In a helicopter's swashplate this is the half that tilts but doesn't turn. From the centre of an 80 mm bronze ball, on which it tilts 10 degrees every way, it holds the ball's lower half; a cap holds the upper half, with six M4 screws on a 90 mm circle, the first 30 degrees from the first rod. Together they carry a ball bearing 100 x 125 x 13, centred on the ball, for the turning half. The ball ends below in a 66 mm collar, which reaches 29 mm under its centre. Three M8 rod ends push and pull with 1.2 kN each. Their balls lie 89 mm out and 23 mm below the centre, at 0, 120 and 240 degrees, with their screws horizontal and square to the radius. Each needs a flat seat 9 mm from its ball's centre, on the anticlockwise side seen from above for the first two and on the clockwise side for the third. Twenty a year, greased and half sheltered.

Socket, bearing seat and rod seats must share one centre, so they are one piece of 7075: turned for the round faces, then milled for the arms.

The socket is 80.1 mm, which leaves 0.1 mm for grease, and it narrows to 77 mm at 11 mm below the centre, so the ball can't drop through. Below that the bore opens to 86 mm to give the ball's lower end room when the ring tilts. The split lies at the ball's middle. This half carries 6.5 mm of the bearing's width against a 107 mm shoulder, and six M4 threads draw the cap down.

Each arm is 16 x 16 mm. From the rod to the arm's root at 55 mm radius is 34 mm, so 1.2 kN gives 41 N m, or 60 MPa. The rod also sits 17 mm to the side of the arm's middle, which adds 24 MPa of shear from twist. Fillets of 5.5 mm ease that corner in plan. They don't reach the foot of the 107 mm shoulder, which meets the arms' top faces just inside their roots. A sharp corner there would invite a fatigue crack, so the foot has a 1 mm radius, which fits on the 1.5 mm ledge between the arms. The M8 threads go right through the 16 mm arms.

The model, in build123d:

```python
"""Fixed ring."""

import math
from collections import namedtuple
from build123d import *

SWASH_R = 89
SWASH_DROP = 23
BALL_D = 80
Y = Vector(0, 1, 0)
Z = Vector(0, 0, 1)
THREAD_PITCH = {3: 0.5, 4: 0.7, 5: 0.8, 6: 1, 8: 1.25, 10: 1.5, 12: 1.75, 16: 2, 24: 3}


def sin(angle):
    return math.sin(math.radians(angle))


def tan(angle):
    return math.tan(math.radians(angle))


def spot(origin, out=Z, x=None):
    """A place whose z points out of the work, as the head of a screw does."""
    return Location(Plane(Vector(origin), x_dir=x, z_dir=Vector(out)))


def circle(count, radius, z=0, start=0):
    return [Rot(Z=start + 360 * k / count) * Pos(radius, 0, z) for k in range(count)]


def on(frames, places, lift=0):
    """The places in each of the frames, lifted along their own z."""
    frames = [frames] if isinstance(frames, Location) else frames
    return [frame * place * Pos(Z=lift) for frame in frames for place in places]


Drilling = namedtuple("Drilling", "kind d depth place")


def holes(kind, d, depth, places):
    """kind: drill, ream, tap or sink (drilled and countersunk)."""
    return [Drilling(kind, d, depth, place) for place in places]


def drill_size(hole):
    """Diameter and depth of the drill that opens a hole."""
    if hole.kind == "tap":
        return round(hole.d - THREAD_PITCH[hole.d] + 0.01, 1), hole.depth + 2 * THREAD_PITCH[hole.d]
    if hole.kind == "ream":
        return round(hole.d - 0.2, 1) if hole.d <= 13 else round(2 * hole.d - 1) / 2, hole.depth + 0.5
    return hole.d, hole.depth


def sink_d(hole):
    return round(2.05 * hole.d, 1)


def drill(drillings):
    cutters = []
    for hole in drillings:
        d, depth = drill_size(hole)
        mouth = [(sink_d(hole) / 2, 1), (sink_d(hole) / 2, 0), (d / 2, (d - sink_d(hole)) / 2)] if hole.kind == "sink" else [(hole.d / 2, 1)]
        step = [(hole.d / 2, -hole.depth), (d / 2, -hole.depth)] if d != hole.d else []
        section = [(0, 1), *mouth, *step, (d / 2, -depth), (0, -depth - 0.3 * d)]
        cutters.append(Solid.revolve(Face(Wire.make_polygon([(r, 0, z) for r, z in section])), 360, Axis.Z).moved(hole.place))
    add(cutters, mode=Mode.SUBTRACT)


def outline(corners):
    """A face through corners (x, y) or (x, y, radius)."""
    points = [Vector(c[0], c[1]) for c in corners]
    turns = []
    for k, point in enumerate(points):
        radius = corners[k][2] if len(corners[k]) > 2 else 0
        back, ahead = (points[k - 1] - point).normalized(), (points[(k + 1) % len(points)] - point).normalized()
        half = math.degrees(math.acos(max(-1, min(1, back.dot(ahead))))) / 2
        reach = radius / tan(half)
        turns.append((point + back * reach, point + (back + ahead).normalized() * (radius / sin(half) - radius) if radius else None, point + ahead * reach))
    edges = []
    for k, (start, middle, end) in enumerate(turns):
        if middle is not None:
            edges.append(Edge.make_three_point_arc(start, middle, end))
        if (turns[(k + 1) % len(turns)][0] - end).length > 1e-6:
            edges.append(Edge.make_line(end, turns[(k + 1) % len(turns)][0]))
    face = Face(Wire(edges))
    return face if face.normal_at().Z > 0 else -face


def prism(corners, start, end, plane=Plane.XY):
    face = corners if isinstance(corners, Face) else outline(corners)
    return Solid.extrude(face.moved(plane.location * Pos(Z=start)), plane.z_dir * (end - start))


def cylinder(d, start, end, place=Location()):
    return Solid.make_cylinder(d / 2, end - start).moved(place * Pos(Z=start))


def boss(d, start, end, place=Location(), mode=Mode.ADD):
    add(cylinder(d, start, end, place), mode=mode)


def steps(start, *stages):
    """A turned outline (d, z) from stages (d, to z)."""
    points = []
    for d, end in stages:
        points += [(d, start), (d, end)]
        start = end
    return points


def turned_section(outside, inside=None, edge=0.5):
    """The closed section (d, z) of a turned piece, with its square outer corners chamfered. A third number is the radius of the arc that ends there."""
    inside = inside or [(0, outside[0][1]), (0, outside[-1][1])]
    back = [(*p[:2], *q[2:]) for p, q in zip(inside[::-1], [(0, 0), *inside[:0:-1]])]
    points, section = [*outside, *back], []
    for k, point in enumerate(points):
        before, after = points[k - 1], points[(k + 1) % len(points)]
        a, b = (Vector((q[0] - point[0]) / 2, q[1] - point[1]) for q in (before, after))
        size = min(edge, a.length / 3, b.length / 3)
        if point[0] and len(point) == len(after) == 2 and size > 0.15 and abs(a.dot(b)) < 1e-6 and b.cross(a).Z > 0:
            section += [(point[0] + 2 * v.X, point[1] + v.Y) for v in (a.normalized() * size, b.normalized() * size)]
        elif a.length > 1e-6:
            section.append(point)
    return section


def turn(outside, inside=None, edge=0.5, place=Location(), mode=Mode.ADD):
    section, edges = turned_section(outside, inside, edge), []
    for before, point in zip([section[-1], *section], section):
        a, b = Vector(before[0] / 2, 0, before[1]), Vector(point[0] / 2, 0, point[1])
        if len(point) > 2:
            sag = point[2] - math.sqrt(point[2] ** 2 - (b - a).length ** 2 / 4)
            normal = (b - a).cross(Y).normalized()
            edges.append(Edge.make_three_point_arc(a, (a + b) / 2 + normal * math.copysign(sag, normal.X), b))
        else:
            edges.append(Edge.make_line(a, b))
    add(Solid.revolve(Face(Wire(edges)), 360, Axis.Z).moved(place), mode=mode)


RodEnd = namedtuple("RodEnd", "d ball width eye_width eye reach thread")
ROD_END = RodEnd(8, 15.88, 12, 9, 24, 42, 25)
BALL_SPACER = 3
HORN_Z = ROD_END.width / 2 + BALL_SPACER  # from the rod end's ball to its seat on the arm
SWASH_LUGS = [Rot(Z=a) * spot((SWASH_R, 0, -SWASH_DROP), Y * -side) for a, side in ((0, 1), (120, 1), (240, -1))]
SWASH_BEARING, SOCKET_H, STAR_TOP, STAR_LOW = (100, 125, 13), 11, -15, -31
SOCKET_D = BALL_D + 0.1
SOCKET_LIP = math.sqrt(SOCKET_D ** 2 - 4 * SOCKET_H ** 2)
SOCKET_SCREWS = circle(6, 45, SOCKET_H + 3, 30)
FIXED_RING_OUTSIDE = steps(STAR_LOW, (2 * SWASH_R + 30, STAR_TOP), (107, -SWASH_BEARING[2] / 2), (SWASH_BEARING[0], 0))
FIXED_RING_BORE = [(86, STAR_LOW), (86, -SOCKET_H - 3), (SOCKET_LIP, -SOCKET_H - 3), (SOCKET_LIP, -SOCKET_H), (SOCKET_D, 0, SOCKET_D / 2)]
LUG_T = 16
FIXED_RING_HOLES = holes("tap", 8, LUG_T + 1, on(Location(), SWASH_LUGS, -HORN_Z)) + holes("tap", 4, 9, on(Location(), SOCKET_SCREWS, -SOCKET_H - 3))

with BuildPart() as part:
    boss(110, STAR_LOW, STAR_TOP)
    for angle, side in ((0, 1), (120, 1), (240, -1)):
        arm = [(30, side * HORN_Z), (SWASH_R + 10, side * HORN_Z, 2), (SWASH_R + 10, side * (HORN_Z + LUG_T), 2), (30, side * (HORN_Z + LUG_T))]
        add(prism(arm, STAR_LOW, STAR_TOP).moved(Rot(Z=angle)))
    fillet([e for e in part.edges().filter_by(Axis.Z) if abs(Vector(e.center().X, e.center().Y).length - 55) < 0.01 and abs(e.center().Y) > 1], 5.5)
    turn(steps(STAR_TOP - 1, *[(d, z) for d, z in FIXED_RING_OUTSIDE[3::2]]))  # starts inside the body, so that its lower chamfer leaves no undercut
    fillet([e for e in part.edges().filter_by(GeomType.CIRCLE) if abs(e.radius - FIXED_RING_OUTSIDE[2][0] / 2) < 0.01 and abs(e.arc_center.Z - STAR_TOP) < 0.01], 1)  # the shoulder's foot, at the arms' roots
    turn([(FIXED_RING_BORE[0][0], STAR_LOW - 1), *FIXED_RING_BORE[1:], (SOCKET_D, 1)], edge=0, mode=Mode.SUBTRACT)
    drill(FIXED_RING_HOLES)

result = part.part
```
